- Half of a crank pin in a light desk model. It is fixed to one crank web and meets the other half, which is fixed to the next web, in the middle of a spoke.
- Webs: faces 4.0 mm apart, so each half has 2.0 mm, including 0.05 mm for glue. The web's boss has a flat face 8 mm across.
- Spoke: plywood, up to 3.0 mm thick, with a 7.0 mm eye. It turns without end, needs 0.2 mm of play on the diameter and 0.4 mm sideways, and must not rub on the web's boss at this pin. Farther out it may brush the webs as it passes.
- Three 0.7 mm wires run through both halves and both webs, 120° apart on a 2.3 mm radius.
- Torque about the pin: 470 N mm at worst.
- The spoke is slipped on by hand, waxed.
- 240 a year.

Each wire carries 470 / (3 × 2.3) = 68 N across the joint between the halves. Wood would crush or split there, with so little of it outside the wires. Aluminium sees 68 / (0.7 × 1.95) = 50 MPa under the wire, which 6061-T6 takes easily, and it gives waxed plywood a smooth bearing.

I turn it from bar and part it off in one chucking, so body and flange run true. The body is 6.8 mm across, for the spoke's 0.2 mm of play, and leaves 0.7 mm of metal outside the wire holes. The flange covers the boss's 8 mm flat. It is the glue face on one side and the spoke's thrust face on the other. At 0.25 mm thick, it leaves 1.7 mm of body, so two halves give a 3 mm spoke its 0.4 mm.

A 0.3 mm chamfer on the nose leads the spoke on, and two of them form a groove for wax. The three 0.75 mm holes are drilled in a jig.

The model, in FreeCAD:

```python
"""Journal."""

import FreeCAD as App
import Part
from FreeCAD import Vector

SHEET = 3
RUN_FIT = 0.2                   # on the journal's diameter
BOSS_D = 9.4
BEVEL = 0.7                     # round both faces of spokes and webs, so that a spoke rides up a web's far boss
JOURNAL_BORE = 7
JOURNAL_D = JOURNAL_BORE - RUN_FIT
SIDE_PLAY = 0.4                 # of a spoke between the flanges; at half of this it cocks and binds
FLANGE_D = BOSS_D - 2 * BEVEL   # covers the flat of the boss
FLANGE_THICK = 0.25
NOSE_CHAMFER = 0.3              # leads the spoke on; two of them make a groove for wax
JOURNAL_LONG = FLANGE_THICK + (SHEET + SIDE_PLAY) / 2
KEYS = 3
KEY_CIRCLE_R = 2.3
KEY_D = 0.7
KEY_FIT = 0.05                  # the wires slide in and are glued
KEY_HOLE = KEY_D + KEY_FIT

# Half a crank pin, nose at the origin. Its flange is glued on a web, and is the spoke's thrust face
journal = Part.makeCylinder(JOURNAL_D / 2, JOURNAL_LONG - FLANGE_THICK)
nose = [e for e in journal.Edges if e.BoundBox.ZMax < 0.01]
journal = journal.makeChamfer(NOSE_CHAMFER, nose)
flange = Part.makeCylinder(FLANGE_D / 2, FLANGE_THICK, Vector(0, 0, JOURNAL_LONG - FLANGE_THICK))
journal = journal.fuse(flange).removeSplitter()
for i in range(KEYS):
    hole = Part.makeCylinder(KEY_HOLE / 2, JOURNAL_LONG + 2, Vector(KEY_CIRCLE_R, 0, -1))
    hole.rotate(Vector(0, 0, 0), Vector(0, 0, 1), i * 360 / KEYS)
    journal = journal.cut(hole)

result = journal
Part.show(result)
```
